A square housing on top of a fan unit holds a washable filter panel, 508 x 508 x 14 mm, and this is the end wall where the panel is pushed to free it. Heights are from the lid that the housing stands on. The panel lies at 109 mm, with its edge 9 mm from this wall's inner face; pushed by hand, it moves 7.5 mm closer, and its far edge then swings up. This edge must stay held down throughout. A leaf spring 110 mm long and 12 mm wide sits in the 9 mm gap, centred at height 116, and presses with 7 to 16 N. The neighbouring walls stand 510 mm apart. Nothing should stick out behind the spring. We build 3,000 a year.

The wall is laser cut and folded from 1.5 mm 5052 aluminium, 510 mm long, to be welded between its neighbours. Its top edge turns in as a 20 mm ledge, which laps the panel by 9.5 mm at rest.

In the middle, an ear 110 mm wide goes on up to 126 mm and ends in a 15 mm lip. The lip laps the panel by 4.5 mm at rest and 12 mm when it is pushed, with 1.5 mm above it so that it can tilt. The ledge is notched 114 mm wide here, so that ear and ledge fold separately. A separate 20 x 20 x 1.5 mm angle, 113 mm long, is welded inside with its top at 109 mm; it carries the ledge on behind the ear, so that no air gets round the panel.

Two 2.6 mm holes, 12 mm apart, hold the spring; they are countersunk outside for flush rivets. The foot has five 3.3 mm rivet holes 16 mm from the outer face. It is 30 mm wide there, since at 20 mm they would be only 4 mm from its edge.

CAD program (CadQuery, mm):

```python
"""Housing catch end."""

import cadquery as cq

SHEET, THICK = 1.5, 3  # sheet of this wall and of the lid under it; every bend has an inside radius of one thickness
RELIEF = 1
NOTCH = 2 * SHEET + RELIEF
RIVET_HOLE = 3.3
HOUSING_W = 513
HOUSING_H = 109
LEDGE = 20
EAR_W = 110
EAR_H = 126
LONG_LIP = 15
LEAF_Z = HOUSING_H + 7
LEAF_RIVETS = [(-6, LEAF_Z), (6, LEAF_Z)]
LEAF_HOLE = 2.6
LEAF_SINK = 4.5
SOLE, FOOT_RIVETS = (440, 10), [(105 * k, 16) for k in range(-2, 3)]
EAR_NOTCH = EAR_W + 4 * RELIEF


def bent_block(length, depth, height, z, bends, radius):
    """A block along x that stands on z, with the bends rounded on its -y side."""
    return (
        cq.Workplane("XY", origin=(0, 0, z))
        .box(length, depth, height, centered=(True, False, False))
        .edges(bends)
        .fillet(radius)
    )


def housing_wall(length):
    """A wall along x with its foot and ledges turned to +y, and the notch for its ear."""
    bends = "|X and <Y"
    inside = bent_block(length, LEDGE, HOUSING_H - 2 * SHEET, SHEET, bends, SHEET)
    notch = cq.Workplane("XY", origin=(0, 0, HOUSING_H)).box(EAR_NOTCH, 2 * LEDGE, 2 * NOTCH)
    # the foot is wider between the corners
    sole = cq.Workplane("XY", origin=(0, LEDGE, 0)).box(*SOLE, SHEET, centered=(True, False, False))
    return (
        bent_block(length, LEDGE, HOUSING_H, 0, bends, 2 * SHEET)
        .cut(inside.translate((0, SHEET, 0)))
        .cut(notch)
        .union(sole)
    )


def housing_ear(lip):
    """The ear that stands in the notch, with its lip turned to +y."""
    bottom = HOUSING_H - NOTCH
    bend = "|X and <Y and >Z"
    inside = bent_block(EAR_W, lip, EAR_H - SHEET - bottom, bottom, bend, SHEET)
    return (
        bent_block(EAR_W, lip, EAR_H - bottom, bottom, bend, 2 * SHEET)
        .cut(inside.translate((0, SHEET, 0)))
        .edges("|Z and >Y")
        .fillet(2)
    )


wall = housing_wall(HOUSING_W - 2 * SHEET).union(housing_ear(LONG_LIP))  # ear and lip

wall = (
    wall.copyWorkplane(cq.Workplane("XY"))
    .pushPoints(FOOT_RIVETS)
    .circle(RIVET_HOLE / 2)
    .cutBlind(2 * THICK)
)

wall = (
    wall.copyWorkplane(cq.Workplane("XZ"))
    .pushPoints(LEAF_RIVETS)
    .cskHole(LEAF_HOLE, LEAF_SINK, 90, depth=2 * SHEET)
)

result = wall
```
